Bare copper strips at up to 25.2 V cover the top of a drone's battery. Seven balance wires, 1.4 mm thick, run across above them. Your part keeps the two apart while straps press down from above.

Origin: middle of the pack, x toward the rear. The pack is 137 x 70 mm outside, and its shrunk-on wrap rounds the top edges at 3.5 mm and sinks in between cells. Ribs 7 x 1 mm and pins 2.4 mm wide, spread at 22.5 mm pitch, offer support 0.8 mm above the strips.

The wires go down at (45, -7.5), (45, 15), (22.5, -11.25), (0, ±11.25) and (-45, ±11.25). Two 5 mm power leads are soldered to the strips from x = 56 aft, at y = -7.5 and 15, and leave at the rear; their joints get potted. 600 packs a year.

The sheet rests on small ribs and pins with only 0.8 mm of air beneath it. A soft film would sag onto the strips under the straps, so I use hard phenolic laminate, 0.5 mm thick. It insulates far beyond 25 V.

It measures about 128 x 61 mm, 4.5 mm in from the pack's outside all round. That keeps its edge away from the wrap where it curves over and sinks in between the cells. The corners are rounded to 8 mm for the same reason.

Each balance wire gets an 8 mm hole. A 1.4 mm wire can bend down through it without lying hard on the edge.

At the rear a notch 38 mm wide runs forward to x = 52.7. It leaves 5 mm beside each power lead, so the potting can flow round the joints and down to the strips.

The outline is flat and the quantity small, so the sheet is milled in stacks, without a die. A laser would char the phenolic, and char on the edges conducts. It is glued to the ribs and pins.

CAD program (build123d, mm):

```python
"""Top insulator. x and y run from the pack's middle; z = 0 is the sheet's underside, which lies on the ribs and pins."""

from build123d import *

POWER_D = 5
CELL_D = 21.25
CELL_PITCH = 22.5
COLUMNS = 6
ROWS = 3
HOLDER_WALL = 1.1
CELL_PLAY = 0.2
STRIP_W = 14
LEAD_LUG = (22, 3)
INSULATOR_T = 0.5
TAP_WAY = 8
WRAP_T = 0.4
WRAP_EDGE = 3.5
POTTING_W = 38
HOLDER_D = CELL_D + CELL_PLAY + 2 * HOLDER_WALL
PACK_L = (COLUMNS - 1) * CELL_PITCH + HOLDER_D + 2 * WRAP_T + 0.4
PACK_W = (ROWS - 1) * CELL_PITCH + HOLDER_D + 2 * WRAP_T + 0.4
LEADS_Y = [row * CELL_PITCH - STRIP_W / 2 - LEAD_LUG[1] + POWER_D / 2 for row in (0, 1)]  # minus and plus, on their lugs
HOLLOW_Y = CELL_PITCH / 2
TAPS = [(2, LEADS_Y[0], 1), (1, -HOLLOW_Y, -1), (0, -HOLLOW_Y, 1), (-2, -HOLLOW_Y, -1), (-2, HOLLOW_Y, 1), (0, HOLLOW_Y, -1), (2, LEADS_Y[1], 1)]
POTTING_X = (PACK_L / 2 - 16, PACK_L / 2 - 1)
POTTING_Y = sum(LEADS_Y) / 2


def lead_window(start, width=POTTING_W):
    """Open toward the pack's rear end, where the leads leave."""
    with BuildSketch() as window:
        with Locations((start, POTTING_Y)):
            RectangleRounded(PACK_L, width, 3, align=(Align.MIN, Align.CENTER))
    return window.sketch


def end_sheet(inset, thickness):
    return flat_pad(PACK_L - 2 * inset, PACK_W - 2 * inset, thickness, HOLDER_D / 2 + 0.6 - inset)


def flat_pad(length, width, thickness, corner):
    with BuildPart() as pad:
        with BuildSketch():
            RectangleRounded(length, width, corner)
        extrude(amount=thickness)
    return pad.part


with BuildPart() as sheet:
    add(end_sheet(WRAP_EDGE + 1, INSULATOR_T))
    with BuildSketch():
        add(lead_window(POTTING_X[0]))
        with Locations(*[(column * CELL_PITCH, y) for column, y, _ in TAPS]):
            Circle(TAP_WAY / 2)
    extrude(amount=INSULATOR_T, mode=Mode.SUBTRACT)

result = sheet.part
```
